Two of the four rotors on a 160 g quadcopter turn anticlockwise seen from above and need this propeller: 200,000 a year. It lifts 0.43 N at 5,100 rpm in hover and 0.65 N at 6,300 rpm, taking 7.5 mN m. Rotor axes stand 160 mm apart on a square. Heights are from the drive gear's top, on which the propeller stands. The 2.99 mm steel shaft ends at 11.3 and has flats 2.5 mm apart from 6.8 up. An M1.6 screw with a 4.5 mm flange tightens on the shaft's end. A decorative cap, 9.6 mm across, plugs in above with a spigot 3 mm long that grips at 6.5 mm, and must come off by fingernail. Folded, the blades lie over a hull 8.7 high. Beginners will hit things with it.

For a long hover the disc should be as large as the spacing allows: 145 mm leaves 15 mm to the next rotor. Two blades carry the 0.65 N, 17.3 mm wide at their widest and about 1 mm thick over most of their length. Polypropylene suits beginners, because it bends on impact where a stiffer plastic would snap.

A stem, 7.2 mm across at its foot, stands on the gear and lifts the blades' middle to 11.8, so that they pass over the hull when folded.

The torque goes through the shaft's flats. The screw tightens on the steel, not on the plastic, and its flange only keeps the hub from climbing off. If the hub's face under the flange lay level with the shaft's end, at 11.3, a hub moulded 0.1 mm too tall would be clamped first, and creep. So that face lies 0.2 mm lower, at 11.1. The cap plugs into a 6.4 mm recess above it, and two notches in the hub's rim, 3.6 mm wide and 0.8 mm deep, let a fingernail under.

One hazard takes more than this part to cure. The clockwise propeller is this one's mirror image and fits the same shaft. On the wrong shaft it pushes down, and the aircraft flips at take-off. To tell them apart, this one has an A, 3 mm high and raised 0.2 mm, on top of each blade 16 mm from the axis; on both, it leaves the propeller in balance. The clockwise propeller's designer is asked for a C of that size in the A's place, because a mirrored A still reads A. The arms' designer is asked for the letter of each arm's propeller, also 3 mm high and raised 0.2 mm, on top of the arm midway between hinge and motor. The letters don't stop a beginner who overlooks them.

CAD program (FreeCAD, mm):

```python
"""Anticlockwise propeller. The drive gear's top, on which it stands, is at z = 33.7."""

import math
import FreeCAD as App
import Part
from FreeCAD import Vector

RIB_DRAFT = 0.7
LEAD_IN = 0.3
GEAR_TOP_Z = 33.7
BEARING_BORE = 3
SHAFT_TOP_Z = 45
FLATS_Z = 40.5
FLATS_AF = 2.5
SHAFT_D = BEARING_BORE - 0.01  # the steel shaft as plated, to slide into 3 mm bearings
PROP_D, PROP_HUB_D, PROP_STEM_D, PROP_HUB_Z, PROP_TOP_Z, BLADE_Z = 145, 10.2, 7.4, 42.8, 48.5, 45.5
BLADE_ROWS = [(2, 3.8, 3.8, 2.6, 1.9), (9, 5.6, 5.8, 3.8, 1.6), (16, 7.3, 8.4, 5, 1.35), (23, 8.1, 9.2, 5.2, 1.2), (31, 7.9, 8.7, 4.7, 1.1), (39, 7.5, 8, 4.1, 1.05),
              (47, 7.1, 7.3, 3.6, 1), (56, 6.6, 6.6, 3, 0.95), (65, 6.1, 5.8, 2.5, 0.9), (74, 5.6, 5.1, 2.1, 0.85)]  # radius, leading edge, trailing edge, rise, thickness
BLADE_EDGE, BLADE_CAMBER, TIP_RAKE, DIHEDRAL = 0.7, 0.035, 2.5, 1
CAP_SPIGOT_D = 6.4
NAIL_NOTCH_W, NAIL_NOTCH_DEPTH = 3.6, 0.8  # in the hub's rim, to lift the cap by
HUB_SUNK = 0.2  # from the shaft's end down to the hub's face under the screw's flange, so that the screw tightens on the steel
LETTER_R, LETTER_H = 16, 0.2  # the letter's distance from the axis, and how far it is raised


def lean(height, draft):
    return height * math.tan(math.radians(draft))


def polygon(points):
    return Part.makePolygon(points + points[:1])


def spline(points, **options):
    curve = Part.BSplineCurve()
    curve.interpolate(Points=points, **options)
    return curve.toShape()


def boss(d, z0, z1, draft=RIB_DRAFT):
    """A round boss or cored hole, d across at z0, narrowing toward z1."""
    height, base, direction = abs(z1 - z0), Vector(0, 0, z0), Vector(0, 0, math.copysign(1, z1 - z0))
    if draft:
        return Part.makeCone(d / 2, d / 2 - lean(height, draft), height, base, direction)
    return Part.makeCylinder(d / 2, height, base, direction)


def bore(shape, d, z0, z1, lead_in, draft=0):
    """A hole from its mouth at z0 to z1."""
    shape = shape.cut(boss(d, z0, z1, draft))
    return shape.cut(boss(d + 2 * lead_in, z0, z0 + math.copysign(1.5 * lead_in, z1 - z0), 45))


def rib(width, length, z0, z1, draft=RIB_DRAFT):
    """A rib, or a notch, of that size at z0, narrowing toward z1."""
    sections = []
    for z, inset in ((z0, 0), (z1, lean(abs(z1 - z0), draft))):
        x, y = width / 2 - inset, length / 2 - inset
        sections.append(polygon([Vector(-x, -y, z), Vector(x, -y, z), Vector(x, y, z), Vector(-x, y, z)]))
    return Part.makeLoft(sections, True, True)


def camber_line(row, at):
    """Points on the middle line of a blade's section; at runs from -1 at the trailing edge to 1 at the leading edge."""
    r, lead, trail, rise, _ = row
    return [Vector(r, (lead - trail) / 2 + u * (lead + trail) / 2, BLADE_Z + lean(r, DIHEDRAL) + u * rise / 2 + BLADE_CAMBER * (lead + trail) * (0.5 - u * u)) for u in at]


def blade_section(row):
    stations = [-1.0, -0.5, 0.0, 0.5, 1.0]
    swell = [(BLADE_EDGE + (row[4] - BLADE_EDGE) * (1 - u * u) * (1 + 0.3 * u)) / 2 for u in stations]
    upper, lower = ([p + Vector(0, 0, way * t) for p, t in zip(camber_line(row, stations), swell)] for way in (1, -1))
    return Part.Wire([spline(upper, Parameters=stations), Part.makeLine(upper[-1], lower[-1]),
                      spline(lower[::-1], Parameters=stations), Part.makeLine(lower[0], upper[0])])


def letter_prism(points):
    face = Part.Face(polygon([Vector(LETTER_R + x, y, PROP_HUB_Z) for x, y in points]))
    return face.extrude(Vector(0, 0, 10))


def make_blade():
    tip, (_, lead, trail, *_) = PROP_D / 2, BLADE_ROWS[-1]
    blade = Part.makeLoft([blade_section(row) for row in BLADE_ROWS], True, False, False, 8)

    # the raked, rounded tip
    z = PROP_HUB_Z - 2
    curve = [Vector(x, y, z) for x, y in ((tip - TIP_RAKE - 3, lead + 1), (tip - TIP_RAKE, lead - 1.2), (tip - 0.8, 0), (tip - 0.15, 1 - trail), (tip - 1.5, -trail - 1))]
    outside = Part.makePolygon([curve[-1], Vector(tip + 3, -trail - 1, z), Vector(tip + 3, lead + 1, z), curve[0]])
    blade = blade.cut(Part.Face(Part.Wire([spline(curve)] + outside.Edges)).extrude(Vector(0, 0, 10)))

    # an A with its top outward, raised evenly from the blade's upper face
    letter = letter_prism([(-1.5, -1.3), (1.5, -0.3), (1.5, 0.3), (-1.5, 1.3)])
    letter = letter.cut(letter_prism([(-0.3, -0.35), (0.75, 0), (-0.3, 0.35)]))
    letter = letter.cut(letter_prism([(-1.5, -0.75), (-0.8, -0.5), (-0.8, 0.5), (-1.5, 0.75)]))
    return blade.fuse(blade.translated(Vector(0, 0, LETTER_H)).common(letter))


def make_anticlockwise_propeller():
    hub, stem, foot = PROP_HUB_D / 2, PROP_STEM_D / 2, GEAR_TOP_Z
    profile = [(0, foot), (stem - 0.1, foot), (stem + 0.05, PROP_HUB_Z - 1), (hub - 0.1, PROP_HUB_Z), (hub, BLADE_Z), (hub - 0.1, PROP_TOP_Z), (0, PROP_TOP_Z)]
    propeller = Part.Face(polygon([Vector(x, 0, z) for x, z in profile])).revolve(Vector(0, 0, 0), Vector(0, 0, 1), 360)
    blade = make_blade()
    propeller = propeller.fuse([blade, blade.rotated(Vector(0, 0, 0), Vector(0, 0, 1), 180)])
    propeller = bore(propeller, BEARING_BORE + 0.2, foot, FLATS_Z + 0.4, LEAD_IN, RIB_DRAFT)

    # takes the shaft's flats
    r, y = SHAFT_D / 2 + 0.04, (FLATS_AF + 0.1) / 2
    x = math.sqrt(r * r - y * y)
    a, b, c, d = (Vector(px, py, FLATS_Z) for px, py in ((x, -y), (x, y), (-x, y), (-x, -y)))
    flats = Part.Wire([Part.Arc(a, Vector(r, 0, FLATS_Z), b).toShape(), Part.makeLine(b, c),
                       Part.Arc(c, Vector(-r, 0, FLATS_Z), d).toShape(), Part.makeLine(d, a)])
    propeller = propeller.cut(Part.Face(flats).extrude(Vector(0, 0, SHAFT_TOP_Z - FLATS_Z)))

    propeller = bore(propeller, CAP_SPIGOT_D, PROP_TOP_Z, SHAFT_TOP_Z - HUB_SUNK, 0.25)
    propeller = propeller.cut(rib(NAIL_NOTCH_W, PROP_HUB_D + 1, PROP_TOP_Z, PROP_TOP_Z - NAIL_NOTCH_DEPTH, 5))
    return propeller.removeSplitter()


result = make_anticlockwise_propeller()
Part.show(result)
```
